A micro servo tilts a drone's camera through this gear, which turns a moulded ABS sector of a 32-tooth gear, module 0.5 and 20° pressure angle, at 14.5 mm centres. It sits on the servo's output, a 3 mm spline with ten round lobes that ends 2.6 mm from the servo's collar; the sector's teeth lie 0.3 to 2.8 mm from that collar, and the surrounding pocket leaves a radius of 7.2 mm and a depth of 3 mm. The servo's clutch slips at 20 mN m, the gear swings through about 150° without regular lubrication, and 30,000 are made a year.

The centre distance fixes the tooth count: 2 x 14.5 / 0.5 − 32 = 26. The pitch diameter is then 13 mm and the tip diameter 14 mm, which leaves 0.2 mm to the pocket.

Acetal runs dry against ABS and moulds clean small teeth. At the clutch's limit a tooth carries 20/6.5 = 3.1 N. Over a 2 mm face that is 3.1 / (2 x 0.5 x 0.35) = 9 MPa, far below what acetal bears. The tooth gaps are cut slightly wide, for 0.07 mm of backlash with a sector cut the same way.

A 0.4 mm hub keeps the teeth off the servo's case and lengthens the spline's grip to 2.4 mm. The bore is 0.03 mm tight on the diameter. A ring-shaped recess thins the web to 1 mm, so hub and rim cool evenly and the teeth stay round. The pocket's wall keeps the gear from walking off.

CAD program (CadQuery, mm):

```python
"""Pinion. It turns about z; the end of the servo's collar is z = 5.2, and the spline points up from there."""

import math
import cadquery as cq

SIDES = (1, -1)
WALL = 1.0
MODULE = 0.5
PINION_TEETH = 26
BACKLASH = 0.07
GEAR_X = 5.8
GEAR_W = 2
SERVO_COLLAR_X = 5.2
SPLINE_D = 3


def turned(*points):
    """A solid of revolution about z through (radius, z) points."""
    return cq.Workplane("XZ").polyline(points).close().revolve(360, (0, 0, 0), (0, 1, 0))


def tooth_gap(teeth):
    """The gap between two involute teeth of 20 degrees, about the x axis."""
    pitch_r = MODULE * teeth / 2
    base_r, root_r = pitch_r * math.cos(math.radians(20)), pitch_r - 1.25 * MODULE
    involute = lambda r: math.tan(a := math.acos(min(base_r / r, 1))) - a
    half = lambda r: (math.pi * MODULE + BACKLASH) / (4 * pitch_r) + involute(r) - involute(pitch_r)
    radii = [root_r + k * 2.45 * MODULE / 6 for k in range(7)]
    flanks = [[(r * math.cos(half(r)), s * r * math.sin(half(r))) for r in radii] for s in SIDES]
    return (
        cq.Workplane("XY", origin=(0, 0, GEAR_X))
        .moveTo(*flanks[0][0])
        .spline(flanks[0][1:], includeCurrent=True)
        .lineTo(pitch_r + 1.2, flanks[0][-1][1])
        .lineTo(pitch_r + 1.2, flanks[1][-1][1])
        .lineTo(*flanks[1][-1])
        .spline(flanks[1][-2::-1], includeCurrent=True)
        .close()
        .extrude(GEAR_W)
    )


def spline_shaft(height, more=0.0):
    r = SPLINE_D / 2 - 0.2 + more
    section = cq.Workplane("XY", origin=(0, 0, SERVO_COLLAR_X))
    teeth = section.polarArray(r, 0, 360, 10).circle(0.2).extrude(height)
    return section.circle(r).extrude(height).union(teeth)


def make_pinion():
    pitch = 360 / PINION_TEETH
    pinion = cq.Workplane("XY", origin=(0, 0, GEAR_X)).circle(MODULE * (PINION_TEETH + 2) / 2).extrude(GEAR_W)
    gap = tooth_gap(PINION_TEETH)
    for k in range(PINION_TEETH):
        pinion = pinion.cut(gap.rotate((0, 0, 0), (0, 0, 1), (k + 0.5) * pitch))
    collar = (
        cq.Workplane("XY", origin=(0, 0, SERVO_COLLAR_X + 0.2))
        .circle((SPLINE_D + 2.4) / 2)
        .extrude(GEAR_X - SERVO_COLLAR_X - 0.2)
    )
    pinion = pinion.union(collar)
    pinion = pinion.cut(turned((2.7, GEAR_X + GEAR_W), (2.9, GEAR_X + WALL), (4.7, GEAR_X + WALL), (4.9, GEAR_X + GEAR_W)))  # thins the web
    return pinion.cut(spline_shaft(GEAR_W + 1, -0.015))


result = make_pinion()
```
